A welding head is tilted by hand through a worm that walks round a fixed bronze ring. Design the worm; z runs along its axis, and z = 0 is the point nearest the ring's axis.

- Ring: 88 teeth, normal module 2, helix angle 4.8 degrees, right-handed, throated; centres 100.
- The head must not run back when the knob is let go.
- The worm turns with a shaft of 11.96, between two bronze bush flanges at z = -33 and +33.
- Load: 6 N m by hand against a stop, about 2.7 kN along the axis. Normal holding load is about 570 N.
- The teeth lie open, near the user's hand.
- 200 a year.

Holding without a brake calls for a small lead angle, so the thread has one start. The ring leaves a pitch diameter of 23.4 for the worm, and the lead of 6.3 on it gives 4.9 degrees. That locks while friction stays above about 0.09.

I turn it from C45 bar, reamed 12 for the shaft. The thread is 27.3 across and 36 long. It runs out on a 5 mm cone at each end, since a thread cut off square would leave a feather edge beside the user's hand.

Plain hubs of 18 carry on to 65.8 overall, which leaves 0.1 to each flange. Their end faces take the thrust on about 100 mm²: 27 MPa at the stop, standing still, and 6 MPa in normal holding. A 4 mm cross hole at z = 27, between thread and flange, takes a pin to the shaft.

CAD program (FreeCAD, mm):

```python
"""Tilt worm."""

import math
import FreeCAD as App
import Part
from FreeCAD import Vector

Z = Vector(0, 0, 1)

# the stage: module, teeth, helix angle, starts, centre distance, worm length
M, TEETH, HELIX, STARTS, CENTRES, LENGTH = 2, 88, 4.8, 1, 100, 36  # locks itself
WORM_PLAY = 0.2
BUSH_FLANGE = 3
LEAD_IN = 0.4
CHAMFER = 0.5


def pitch_d():
    return M * TEETH / math.cos(math.radians(HELIX))


def worm_d():
    """Tip, pitch and root diameter of a stage's worm."""
    d = 2 * CENTRES - pitch_d()
    return round(d + 2 * M - 0.1, 1), d, d - 2.5 * M


def lead():
    return STARTS * math.pi * M / math.cos(math.radians(HELIX))


def groove_floor():
    return lead() / STARTS / 2 + WORM_PLAY - 2.5 * M * math.tan(math.radians(20))


def worm_thread():
    """A stage's worm about z = 0, where a groove lies on +x."""
    tip, _, root = worm_d()
    floor, over = groove_floor() / 2, tip / 2 + 0.2
    mouth = floor + (over - root / 2) * math.tan(math.radians(20))
    points = [(root / 2, -floor), (over, -mouth), (over, mouth), (root / 2, floor)]
    section = Part.makePolygon([Vector(r, 0, z) for r, z in points + points[:1]])
    helix = Part.Wire(Part.makeHelix(lead(), lead(), tip / 2).Edges)
    groove = helix.makePipeShell([section], True, True)
    body = Part.makeCylinder(tip / 2, LENGTH, Vector(0, 0, -LENGTH / 2))
    body.rotate(Vector(0, 0, 0), Z, 37)
    step = lead() / STARTS
    count = math.ceil((LENGTH / 2 + mouth) / step)
    for k in range(1 - count - STARTS, count):
        body = body.cut(groove.translated(Vector(0, 0, k * step)))
    return body


LUG_IN = 36
WORM_HALF = LUG_IN - BUSH_FLANGE - 0.1
WORM_PIN = 27
WORM_HUB, WORM_TIP, WORM_END, WORM_CONE = 18, worm_d()[0], LENGTH / 2, 5  # the thread runs out on a cone at each end, which leaves it no feather edge

# thread with its run-out cones
thread = worm_thread()
wide = WORM_TIP - WORM_HUB / 2
start = WORM_END - 2 * WORM_CONE
height = 2 * WORM_CONE + 1
narrow = wide - height * (wide - WORM_HUB / 2) / (2 * WORM_CONE)
cone = Part.makeCylinder(wide, height, Vector(0, 0, start)).cut(
    Part.makeCone(wide, narrow, height, Vector(0, 0, start)))
thread = thread.cut(cone.mirror(Vector(0, 0, 0), Z)).cut(cone)

# hub
hub = Part.makeCylinder(WORM_HUB / 2, 2 * WORM_HALF, Vector(0, 0, -WORM_HALF))
hub = hub.makeChamfer(CHAMFER, [e for e in hub.Edges if isinstance(e.Curve, Part.Circle)])
worm = hub.fuse(thread).removeSplitter()

# reamed bore with its lead-in, and the pin hole across the hub
bore = Part.makeCylinder(12 / 2, 2 * WORM_HALF + 2, Vector(0, 0, -WORM_HALF - 1))
lead_in = Part.makeCone(12 / 2, 12 / 2 + LEAD_IN, LEAD_IN, Vector(0, 0, WORM_HALF - LEAD_IN))
pin = Part.makeCylinder(4 / 2, WORM_HUB + 2, Vector(-WORM_HUB / 2 - 1, 0, WORM_PIN), Vector(1, 0, 0))
worm = worm.cut(bore).cut(lead_in).cut(pin)

result = worm.removeSplitter()
Part.show(result)
```
